Design the bracket that fixes one end of a power strip to a 19-inch rack post. Measure from the strip's end face, its front edge and mid-height, in mm.

- Rack: M6 screws 13.85 out from the end face, at mid-height and 15.875 above and below. The panel's outer edge is 22.6 out, and its height is 43.65.
- The post's opening leaves 6.3 beside the end face, and screw heads there take 2.4.
- Strip end: plastic, 44.4 square. It takes 2.9 screws at 13 and 29 back on the mid-height line. Two pips, 3.2 across and 1.5 high, stand 21 back and 12.5 above and below.
- Load: half of a 250 N shove along the strip, so 125 N, taken through the screws.
- Dry indoor cabinet, handled during fitting.
- 60,000 a year, the same piece at either end.

An angle does the job: a flange in front of the post and a leg along the strip's end. Steel DC01 of 2 mm, stamped in a progressive die, tumbled and nickel-plated, suits 60,000 a year.

The leg is 35 x 40 and has four 3.3 holes, two for screws and two for the pips. The pips are 1.5 high and stay below the leg's 2 mm.

Taking 125 N at the mean of the two screws, 21 back, the lever to the flange's mid-plane is 20. That is 2,500 N·mm over 40 x 2² / 6 = 26.7 mm³, or 94 MPa at the bend, against a yield of at least 140. Beside its three slots the flange keeps only 20.6 of its height, where the same moment gives about 180 MPa. It relies there on the clamping of the rack screws' heads, which is to be tested.

The rack slots are 10 x 7.7, which lets an M6 screw move 2 either way along the strip. They start 8.85 out, well clear of the bend, which ends at 3.5. The piece is symmetrical about mid-height, so it fits both ends.

The model, in OpenSCAD:

```openscad
// Ear.

$fn = 96;
eps = 0.01;

RACK_W = 482.6;
PANEL_H = 43.65;
RACK_HOLES = 465.1;
RACK_PITCH = 15.875;
WIDE_W = 20;
INLET_W = 41;
FUSE_W = 20;
BLANK_W = 10;
OUTLET_W = 33.9;
SHIM_W = 2.5;
SPACER_W = 5;
OUTLETS = 9;
ROW = [WIDE_W, INLET_W, FUSE_W, BLANK_W, for (i = [1:OUTLETS]) OUTLET_W, BLANK_W, SHIM_W, SPACER_W];
CAP_NOSE = 1;
END_SEAM = 0.4;
LENGTH = ROW * [for (w = ROW) 1] + 2 * (CAP_NOSE + END_SEAM);
CAP_L = 10.5;
EAR_T = 2;
EAR_BEND = 1.5;
EAR_CORNER = 3;
EAR_STEP = 1.5;
EAR_REACH = (RACK_W - LENGTH) / 2 - CAP_L;
LEG_L = 35;
LEG_H = 40;
LEG_CORNER = 1;
RACK_SLOT = [10, 7.7];
RACK_SLOT_R = 2;
RACK_SLOT_AT = (RACK_HOLES - LENGTH) / 2 - CAP_L;
EAR_SCREWS = [[13, 0], [29, 0]];
CLEAR_D = 3.3;
EAR_PIPS = [for (side = [1, -1]) [21, side * 12.5]];

bend = EAR_BEND + EAR_T;

function arc(c, r, from, to) =
    let (n = ceil(abs(to - from) / 360 * $fn))
    [for (i = [0:n]) let (a = from + (to - from) * i / n) c + r * [cos(a), sin(a)]];

// extrudes a profile drawn in y and z along x
module along_x(length) {
    translate([-eps, 0, 0])
        rotate([90, 0, 90])
            linear_extrude(length + 2 * eps)
                children();
}

module angle() {
    rotate([90, 0, 0])
        linear_extrude(PANEL_H + 2 * eps, center = true)
            polygon([
                [LEG_L, 0],
                [LEG_L, EAR_T],
                each arc([bend, bend], EAR_BEND, 270, 180),
                [EAR_T, EAR_REACH],
                [0, EAR_REACH],
                each arc([bend, bend], bend, 180, 270)
            ]);
}

module front() {
    slope = atan2((PANEL_H - LEG_H) / 2, EAR_STEP);
    step_z = bend + EAR_STEP + EAR_STEP * tan(slope / 2);
    half = [
        [LEG_H / 2, 0],
        [LEG_H / 2, bend],
        each arc([PANEL_H / 2 - EAR_STEP, step_z], EAR_STEP, -slope, 0),
        each arc([PANEL_H / 2 - EAR_CORNER, EAR_REACH - EAR_CORNER], EAR_CORNER, 0, 90)
    ];
    along_x(LEG_L)
        polygon([
            each half,
            for (i = [len(half) - 1:-1:0]) [-half[i][0], half[i][1]]
        ]);
}

// slots for M6 screws in 19 inch rack posts
module slots() {
    along_x(EAR_T)
        for (i = [-1:1])
            translate([i * RACK_PITCH, RACK_SLOT_AT])
                offset(r = RACK_SLOT_R)
                    square([RACK_SLOT[1] - 2 * RACK_SLOT_R, RACK_SLOT[0] - 2 * RACK_SLOT_R], center = true);
}

module leg_corners() {
    for (side = [0, 1])
        mirror([0, side, 0])
            translate([LEG_L - LEG_CORNER, LEG_H / 2 - LEG_CORNER, -eps])
                linear_extrude(EAR_T + 2 * eps)
                    difference() {
                        square(LEG_CORNER + eps);
                        circle(LEG_CORNER);
                    }
}

module ear() {
    difference() {
        intersection() {
            angle();
            front();
        }
        slots();
        leg_corners();
        for (p = concat(EAR_SCREWS, EAR_PIPS))
            translate([p[0], p[1], -eps])
                cylinder(d = CLEAR_D, h = EAR_T + 2 * eps);
    }
}

ear();
```
